Two upright steel plates, 3 mm thick and 168 mm apart, carry the bearings of a powered arm. This part ties them together low down, once near their front edges and once near their rear edges.

- The plates stand on a floor 86 mm up. Their edges are upright to 480 mm at the front and 540 mm at the rear. One design must suit both places.
- The worst sideways pull on the arm puts 630 N across the front pair of edges, 909 mm above the floor. It pushes up one plate and down the other with 3.4 kN.
- The plates are mild steel and can be welded.
- Indoors, inside a cabinet.
- 600 a year.

Without a tie the two plates would bend sideways one by one; with it they work as the sides of a box. The web is a flat of S235, 168 mm wide to fill the gap, and welded along both edges. It runs from 100 to 470 mm, which clears the floor by 14 mm and ends below the point where the front edges stop being upright.

Stress doesn't set the thickness. Three 80 mm holes leave 370 - 240 = 130 mm of height on the middle line. If all 3.4 kN crossed there, 130 x 3 mm would see 9 MPa. I take 3 mm because it matches the plates, so one weld setting suits both and neither burns through first.

The holes save 0.36 kg of 1.46. Laser cutting makes the outline and the holes in one go, and nothing is folded.

The model, in CadQuery:

```python
"""Housing web, drawn lying flat: Y is the height above the ground."""

import cadquery as cq

PLATE = 3
HOUSING_HALF = 84
HOUSING_WEB_Z = (100, 520)

z0, z1 = HOUSING_WEB_Z
web = (
    cq.Workplane("XY")
    .moveTo(0, (z0 + z1 - 50) / 2)
    .rect(2 * HOUSING_HALF, z1 - 50 - z0)
    .pushPoints([(0, z) for z in range(z0 + 70, z1 - 90, 115)])
    .circle(80 / 2)
    .extrude(PLATE)
)

result = web
```
